- 100,000 a year, one in each micro linear servo; it turns motor rotation into a 9.1 mm stroke.
- Datum: outer face of the guide's front wall; x toward the tail.
- Gear: 0.75 mm bore, lying from x = −1.9 to −0.4, pressed on from the front.
- Front wall: nylon bore 0.95 mm, to x = 0.97. It takes thrust on its outer face, with 0.1 mm nominal gap. The screw is fed in through this bore.
- Slider's nut: M0.9, three starts, pitch 0.15, lead 0.45, right-hand; works from x = 0.97 to 15.57.
- Collar: same thread, x = 16.1 to 17.6. Free room behind it to x = 19.9, where the servo's overall length ends.
- Loads at stall: 0.36 mNm, and 1.3 N of thrust from a force 2.7 mm off the axis.
- Speed: up to 15,000 rpm, greased.

Everything behind the flange has to pass a 0.95 mm bore, so journal and thread are both 0.9 mm. Only the flange is larger: 1.4 mm across and 0.3 mm thick, which fills the space between gear and wall less the 0.1 mm gap.

The piece is 21.8 mm long, and turning it from bar as thick as the flange would cut more than half away. It is cold-headed from 0.8 mm phosphor bronze wire, the thread's pitch diameter, so rolling raises the crests to 0.9 mm with no waste. Cold work also hardens the bronze, which runs well in nylon.

The fine pitch leaves a root of 0.72 mm. If one section took the whole moment of 1.3 × 2.7 = 3.5 N·mm, the stress would be 96 MPa.

The front 1.5 mm stays at wire size as the gear's seat, to be knurled. A plain journal 0.9 mm long follows the flange, so nearly all of the wall's bore runs on a smooth surface. Both ends have 0.1 mm chamfers.

CAD program (FreeCAD, mm):

```python
"""Lead screw. From z = 0: the knurled seat for the gear, the thrust flange, a plain journal, and thread to the tip.
z runs toward the tail, and z = 0 is x = -1.9 in the brief. GUIDE_X, WALL_FRONT, GEAR_X and PINION_X count from the middle of the servo's board."""

import math
import FreeCAD as App
import Part
from FreeCAD import Vector

SCREW_Z = 2.7
DRAFT = 0.6
GUIDE_X = -0.3
GUIDE_L = 16.6
WALL_FRONT = GUIDE_X - (GUIDE_L / 2 - SCREW_Z * math.tan(math.radians(DRAFT)))  # at the screw's height
THREAD_D = 0.9
WIRE_D = 0.8  # the thread's blank, and the gear's seat
SCREW_CHAMFER = 0.1
END_FLOAT = 0.2  # 160 degrees of the collar
FLANGE_D, FLANGE_T = 1.4, 0.3
THRUST_D = 1.3  # where the thrust faces of flange and collar end
GEAR_W = 1.0
GEAR_HUB_L = 0.5
GEAR_SEAT_L = GEAR_W + GEAR_HUB_L
GEAR_X = WALL_FRONT - END_FLOAT / 2 - FLANGE_T - GEAR_SEAT_L
OVERALL_L = 22.0
PINION_X = -10.7
SCREW_L = PINION_X + OVERALL_L - GEAR_X


def bore_edge(part, d, end):
    """The rim of a bore along z, at its lower (0) or upper (-1) end."""
    rims = [e for e in part.Edges if isinstance(e.Curve, Part.Circle) and abs(e.Curve.Radius - d / 2) < 1e-6]
    return sorted(rims, key=lambda e: e.CenterOfMass.z)[end]


seat = Part.makeCylinder(WIRE_D / 2, GEAR_SEAT_L)
flange = Part.makeCylinder(FLANGE_D / 2, FLANGE_T, Vector(0, 0, GEAR_SEAT_L))
thread = Part.makeCylinder(THREAD_D / 2, SCREW_L - GEAR_SEAT_L - FLANGE_T, Vector(0, 0, GEAR_SEAT_L + FLANGE_T))
screw = seat.multiFuse([flange, thread]).removeSplitter()
screw = screw.makeChamfer(SCREW_CHAMFER, [bore_edge(screw, WIRE_D, 0), bore_edge(screw, THREAD_D, -1)])
screw = screw.makeFillet((FLANGE_D - THRUST_D) / 2, [bore_edge(screw, FLANGE_D, end) for end in (0, -1)])

result = screw
Part.show(result)
```
